When a robot's rail carriage overruns, this plate on its end meets two buffers. Measure across from the carriage's middle and back from its finished front face.

- It joins the end edge of a structural steel plate, which lies 12.2 to 37.6 mm back.
- Buffers: 100 mm in diameter with a 10 mm edge radius, centred 52 mm either side of the middle and 40 mm back.
- Energy: 2,070 J at most, over up to 112 mm of buffer stroke.
- A gear rack runs past on one side. Its nearest corner is 94 mm from the middle and 81.6 mm back. The same part serves both ends, so the rack may be on either side.
- Coolant mist.
- 300 a year, two to a carriage.

The plate has to back both buffers and still miss the rack. It is laser-cut from 12.7 mm S355, which welds straight to the carriage's edge.

At 204 × 100 mm it covers both buffers. A square corner would run into the rack by 8 mm, so the two rear corners are cut off, 32 × 30 mm. That leaves about 10 mm of air and still backs the buffers' flat faces. Cutting both corners makes the plate symmetrical, so one part fits either end.

The mean force is 2,070 J / 0.112 m = 18.5 kN, or 37 kN at the end if it rises evenly. Just over half of that presses behind the carriage plate, about 18 mm from its edge: 20 kN × 18 mm / 5,480 mm³ = 66 MPa. This leaves room for a buffer that stiffens late. The corners are rounded to 6 mm.

The part in FreeCAD (millimetres):

```python
"""Strike plate."""

import FreeCAD as App
import Part
from FreeCAD import Vector


def both(half):
    """An outline or pattern from its half, mirrored in its first coordinate."""
    return [*half, *[(-u, v) for u, v in reversed(half) if u]]


STRIKE_PLATE, STRIKE_OUTLINE = 12.7, both([(70, -90), (102, -60), (102, 10)])

corners = [Vector(x, -STRIKE_PLATE, z) for x, z in STRIKE_OUTLINE]
profile = Part.Face(Part.makePolygon([*corners, corners[0]]))
plate = profile.extrude(Vector(0, STRIKE_PLATE, 0))
plate = plate.makeFillet(6, [e for e in plate.Edges if e.BoundBox.YLength > STRIKE_PLATE / 2])

result = plate
Part.show(result)
```
